One jaw of a small gripper has no motor: it follows the other through equal gears at its top and bottom.

Requirements, from the piece's own pivot, with x along the shut finger and the driving gear's axis at y = -30.4:
- The driving gear has a 16-tooth pitch, module 1.9 and 14.5° pressure angle. When shut, one of its teeth points straight at this pivot. Backlash: 0.3 mm.
- The pivot is a fixed brass sleeve, 4.0 mm in diameter, between two clamped faces 3.0 mm apart. The piece must turn freely there.
- M3 screws join it to the jaw's columns at (30.5, 0) and (58, -9).
- The gripping face lies at y = -15.2; the tip is at least 70 mm out.
- Loads: 11.8 N on a tooth; at the pivot, 18 N sideways and 2.5 N along the axis.
- Quantity: 4,000 a year, without tooling. Pupils should see the gears.

The driving tooth needs a gap opposite it when the jaws are shut. I let the finger take the place of two teeth instead of one. The remaining fourteen then start 33.75° from the finger, and a gap falls exactly at 90°. 

Sheet of 2.5 mm leaves 0.5 mm end play between the clamped faces. The bore is 4.2 mm, for 0.2 mm play on the sleeve. Pressure there is 18 N / (4 × 2.5 mm) = 1.8 MPa, so acrylic can run on brass without a bush.

Clear acrylic is laser-cut, which suits a flat gear with no tooling budget. Teeth are 2.7 mm wide at the foot and see about 15 MPa if one carries everything. At the first column hole the 8 mm arm keeps 4.7 mm, and 2.5 N × 30.5 mm gives 16 MPa. It widens toward the second column, then tapers to a 6 mm tip at x = 77.5, with a notched face 20 mm long.

CAD program (build123d, mm):

```python
"""Idle gear finger."""

import math
from build123d import *

SHEET = 2.5
M3_HOLE = 3.3
MODULE = 1.9
TEETH = 16
PRESSURE_ANGLE = 14.5  # for slim, blunt teeth
BACKLASH = 0.3  # the teeth still run free with the axes 0.3 too close
FOOT_R = 13.3  # below it the root is one full round
FOOT_WIDTH = 2.7
SHOULDER_R = 16.6  # above it the tip is one full round
FLARE_X = 16.0  # the gear's outline closes here, inside the finger
CROTCH_ROUND = 0.3
TOOTH_STEP = 360 / TEETH
AXIS_GAP = MODULE * TEETH
ARM_WIDTH = 8.0
KNEE_X = 37.5
TIP_X = 77.5
TIP_WIDTH = 6.0
TIP_ROUND = 1.0
GRIP_Y = -AXIS_GAP / 2
GRIP_LENGTH = 20.0
CRADLE_R = 42.0
NOTCHES = 6
NOTCH_PITCH = 3.0
NOTCH_WIDTH = 1.5
NOTCH_DEPTH = 1.4
COLUMNS = [(30.5, 0.0), (58.0, -9.0)]
PIVOT_PLAY = 0.2  # on the diameter
SLEEVE_D = 4.0  # clamped under each screw head of the idle axis


def polar(radius, angle):
    return radius * math.cos(math.radians(angle)), radius * math.sin(math.radians(angle))


def flank_point(radius):
    """A point of the involute flank of a tooth that lies along +x."""
    pitch_r = AXIS_GAP / 2
    pressure = math.radians(PRESSURE_ANGLE)
    roll = math.acos(pitch_r * math.cos(pressure) / radius)
    half = (math.pi * MODULE - BACKLASH) / (4 * pitch_r) + math.tan(pressure) - pressure - math.tan(roll) + roll
    return polar(radius, math.degrees(half))


def finger_profile(start):
    """The finger from x = start to its tip, with the serrated face and the holes for both columns."""
    half = ARM_WIDTH / 2
    heel = (TIP_X - GRIP_LENGTH, GRIP_Y)
    with BuildSketch(mode=Mode.PRIVATE) as finger:
        with BuildLine():
            Polyline((KNEE_X, -half), (start, -half), (start, half), (KNEE_X, half), (TIP_X, GRIP_Y + TIP_WIDTH), (TIP_X, GRIP_Y), heel)
            RadiusArc(heel, (KNEE_X, -half), -CRADLE_R)
        make_face()
        fillet(finger.vertices().group_by(Axis.X)[-1].sort_by(Axis.Y)[-1], TIP_ROUND)
        with Locations(*[(TIP_X - (k + 1) * NOTCH_PITCH + NOTCH_WIDTH / 2, GRIP_Y) for k in range(NOTCHES)]):
            Rectangle(NOTCH_WIDTH, 2 * NOTCH_DEPTH, mode=Mode.SUBTRACT)
        with Locations(*COLUMNS):
            Circle(M3_HOLE / 2, mode=Mode.SUBTRACT)
    return finger.sketch


def gear_finger_profile(missing):
    """A gear whose finger stands in the place of one tooth or of two; the two kinds mesh half a pitch apart."""
    flank = [(FOOT_R, FOOT_WIDTH / 2), flank_point(AXIS_GAP / 2), flank_point(SHOULDER_R)]
    finger = finger_profile(0)
    count = TEETH - missing

    def side(tooth, hand):
        angle = (tooth + (missing + 1) / 2) * TOOTH_STEP
        return [Vector(x, hand * y).rotate(Axis.Z, angle) for x, y in flank]

    with BuildSketch(mode=Mode.PRIVATE) as gear:
        with BuildLine():
            for tooth in range(count):
                rising = ThreePointArc(side(tooth, -1))
                falling = ThreePointArc(side(tooth, 1))
                TangentArc(rising @ 1, falling @ 1, tangent=rising % 1)
                TangentArc(rising @ 0, side(tooth - 1, 1)[0], tangent=-(rising % 0))
            last_root = TangentArc(falling @ 0, side(count, -1)[0], tangent=-(falling % 0))
            Polyline(last_root @ 1, (FLARE_X, -ARM_WIDTH / 2), (FLARE_X, ARM_WIDTH / 2), side(-1, 1)[0])
        make_face()
        add(finger)
        fillet([v for v in gear.vertices() if abs(abs(v.Y) - ARM_WIDTH / 2) < 1e-4 and 0 < v.X < FLARE_X], CROTCH_ROUND)
    return gear.sketch


with BuildPart() as part:
    extrude(gear_finger_profile(2), SHEET)
    Hole((SLEEVE_D + PIVOT_PLAY) / 2)

result = part.part
```
